- Holds an MPO fibre plug in the nose of a metal-shelled module, and guides the ferrule it meets.
- Datum: the port's axis, and y back from the nose's front; mm.
- Plug: housing 8.7 x 5.1, key 3.1 wide and 0.7 high on its underside, ridges 9.54 across that catch at y 2.3. Its sliding sleeve, 10.85 wide inside, covers whatever stands ahead of y 2.3.
- Ferrule: 6.4 x 2.5, face at y 10.6; collar 7 x 3 starts at y 13.1.
- Shells: ribs 12.7 apart end at y 2.25. Behind them is room 13.6 wide, narrowing to 12.06 at y 9.8, up to shoulders at y 13.1. Height from 3.85 below the axis to 4.05 above; a rib 2.9 wide stands 0.6 high on the floor from y 4.85.
- Conductive foam presses on the top at y 10 to 13; the surface there must conduct.
- Load: 11.8 N pulling the plug forward.
- Case 0 to 70 °C.
- 200,000 a year.

The plug has to snap in, so two arms must flex. The hooks stand 8.6 apart, and the 9.54 ridges spread each by 0.47. With a free length of 8.8 and a root 1.0 thick, the strain is 3 x 1.0 x 0.47 / (2 x 8.8²) = 0.9%, which glass-filled PBT takes. It is injection moulded, then sprayed with conductive nickel lacquer while the port is plugged.

The catches slope at 45°, so they would let go by themselves. The hooks' heads therefore reach forward to y 1.05, 10.7 across, inside the plug's sleeve. With 0.075 left on each side they can't open until the sleeve is drawn back.

The port is 8.88 x 5.28 at the front, because its 0.5° draft narrows it to 8.73 x 5.13 at y 11.1, and the plug's housing is 8.7 x 5.1. A port 0.1 smaller in width and height would jam the housing from about y 6.9, short of the ferrule. The key slot narrows likewise, from 3.28 to 3.13, for a key of 3.1.

A flange 13.34 wide bears on the shells' ribs, and the body's rear end on their shoulders. Two side slides form the slots round the arms. The windows behind the hooks open to the rear, and the mould's halves shut there on a 3° slope, from the hook's tip at x 4.3, y 2.05 to the window's inner edge at x 3.83, y 11.1. With that edge at x 4.09 the slope would be only 1.3°, and the steel would scuff and let the plastic flash. At x 3.83 it still leaves a wall of 0.55 beside the ferrule's pocket.

The part in FreeCAD (millimetres):

```python
"""Receptacle. MPO port with two latch arms, about the port's axis."""

import FreeCAD as App
import Part
from FreeCAD import Vector
from math import cos, radians, sin, tan

DRAFT = 0.5
MOUTH_X, MOUTH_FLOOR, MOUTH_ROOF = 6.8, 0.65, 8.55
RIB_X = 6.35
PORT_Z, PORT_W, PORT_H, KEY_W, KEY_H = 4.5, 8.7, 5.1, 3.1, 0.7
PORT_PLAY = 0.09  # round the plug's housing and beside its key, at the front; the draft leaves 0.01 at the rear
FACE_Y, FLANGE_END, CATCH_Y, PORT_END = 2.3, 3.4, 2.3, 11.1
FLOAT = 0.08  # of the receptacle in the shells, beside and above it
FLANGE_X, SIDE_SLOT_H = MOUTH_X - 0.05 - FLOAT, 3.7
LATCH_H, LATCH_X, HEAD_X, LATCH_TIP_Y, CATCH_L = 2.4, (4.8, 5.95), (4.3, 5.35), 1.05, 0.5
SLEEVE_LEAD = 0.3  # chamfer by which the sleeve shuts a hook
SHUT_OFF = 3  # degrees, of the slopes on which the mould's halves shut
HOOK_WINDOW_X = HEAD_X[0] - (PORT_END - CATCH_Y + CATCH_L / 2) * tan(radians(SHUT_OFF))
FERRULE_Y, FERRULE_W, FERRULE_H, FERRULE_L, FERRULE_PLAY = CATCH_Y + 8.3, 6.4, 2.5, 4, 0.05
COLLAR_L = 1.5
RECEPTACLE_END = FERRULE_Y + FERRULE_L - COLLAR_L - FERRULE_PLAY  # the collar's forward stop


def rounded_section(u, v, y, radius):
    """A rectangle with round corners, across the module at y."""
    centres = [(u - radius, v[1] - radius), (radius - u, v[1] - radius), (radius - u, v[0] + radius), (u - radius, v[0] + radius)]
    arcs = []
    for i, (x, z) in enumerate(centres):
        angles = [radians(90 * i + a) for a in (0, 45, 90)]
        arcs.append([Vector(x + radius * cos(a), y, z + radius * sin(a)) for a in angles])
    edges = []
    for arc, following in zip(arcs, arcs[1:] + arcs[:1]):
        edges += [Part.Arc(*arc).toShape(), Part.makeLine(arc[2], following[0])]
    return Part.Wire(edges)


def pad(u, v, w, radius=0):
    """A drafted boss or pocket over v, widest at w[0]. u is a half width, w runs along the module."""
    ends = sorted([(w[0], 0), (w[1], abs(w[1] - w[0]) * tan(radians(DRAFT)))])
    if radius:
        sections = [rounded_section(u - i, (v[0] + i, v[1] - i), y, radius - i) for y, i in ends]
        return Part.makeLoft(sections, True, True)
    (y1, i1), (y2, i2) = ends
    return Part.makeWedge(
        i1 - u, y1, v[0] + i1, v[0] + i2, i2 - u,
        u - i1, y2, v[1] - i1, v[1] - i2, u - i2,
    )


def plate(corners, height):
    """A plate from corners (x, y, radius), centred on the port's axis in height."""
    points = [Vector(x, y, -height / 2) for x, y, radius in corners]
    body = Part.Face(Part.makePolygon(points + points[:1])).extrude(Vector(0, 0, height))
    for x, y, radius in corners:
        if radius:
            corner = Vector(x, y, 0)
            edge = min(body.Edges, key=lambda e: (e.CenterOfMass - corner).Length)
            body = body.makeFillet(radius, [edge])
    return body


def both_sides(body):
    """The body and its mirror image across the module's middle."""
    return body.fuse(body.mirror(Vector(0, 0, 0), Vector(1, 0, 0)))


def port_core():
    """The hollow that is open to the front: the port and the key slot."""
    port = pad(PORT_W / 2 + PORT_PLAY, (-PORT_H / 2 - PORT_PLAY, PORT_H / 2 + PORT_PLAY), (FACE_Y, PORT_END), 0.3)
    key = pad(KEY_W / 2 + PORT_PLAY, (-PORT_H / 2 - KEY_H - 0.02, 0), (FACE_Y, PORT_END))
    return port.fuse(key)


def side_core():
    """The hollow that is open to both sides: the gaps in the flange and the slots round the latch arms."""
    hollow = pad(MOUTH_X, (-SIDE_SLOT_H / 2, SIDE_SLOT_H / 2), (FACE_Y, FLANGE_END))
    for slot in ((LATCH_H / 2, SIDE_SLOT_H / 2 - 0.05), (0.05 - SIDE_SLOT_H / 2, -LATCH_H / 2)):
        hollow = hollow.fuse(pad(RIB_X - 0.1, slot, (FLANGE_END, PORT_END)))
    return hollow


def hook_core():
    """The hollow that is open to the rear: the key slot's floor behind the flange, a window behind each hook that ends in its catch, and the ferrule's pocket."""
    blade = [(HOOK_WINDOW_X - 0.02, RECEPTACLE_END, 0), (HOOK_WINDOW_X, PORT_END, 0), (HEAD_X[0], CATCH_Y - CATCH_L / 2, 0),
             (LATCH_X[0], CATCH_Y + CATCH_L / 2, 0), (LATCH_X[0] + 0.1, RECEPTACLE_END, 0)]
    above = Part.makeBox(20, 40, 10, Vector(-10, -20, 0))
    above.rotate(Vector(0, 0, 0), Vector(1, 0, 0), SHUT_OFF)
    above.translate(Vector(0, FLANGE_END, -PORT_H / 2 - KEY_H))
    floor = pad(KEY_W / 2 + 0.2, (-PORT_Z, 0), (RECEPTACLE_END, FLANGE_END)).cut(above)
    windows = both_sides(plate(blade, LATCH_H + 0.2))
    pocket = pad(FERRULE_W / 2 + FERRULE_PLAY, (-FERRULE_H / 2 - FERRULE_PLAY, FERRULE_H / 2 + FERRULE_PLAY), (RECEPTACLE_END, PORT_END))
    return floor.fuse(windows).fuse(pocket)


height = (MOUTH_FLOOR - PORT_Z, MOUTH_ROOF - FLOAT - PORT_Z)
hook = [(LATCH_X[1], FLANGE_END, 0), (HEAD_X[0], FLANGE_END, 0), (HEAD_X[0], LATCH_TIP_Y + 0.75, 0.3), (LATCH_X[0] + 0.05, LATCH_TIP_Y, 0.15),
        (HEAD_X[1] - SLEEVE_LEAD, LATCH_TIP_Y, 0.15), (HEAD_X[1], LATCH_TIP_Y + SLEEVE_LEAD, 0.3), (HEAD_X[1], FACE_Y + 0.1, 0.3)]
receptacle = (
    pad(FLANGE_X, height, (FLANGE_END, FACE_Y))
    .fuse(pad(LATCH_X[1], height, (FLANGE_END, RECEPTACLE_END)))
    .cut(port_core())
    .cut(side_core())
    .fuse(both_sides(plate(hook, LATCH_H)))
    .cut(hook_core())
    .removeSplitter()
)

result = receptacle
Part.show(result)
```
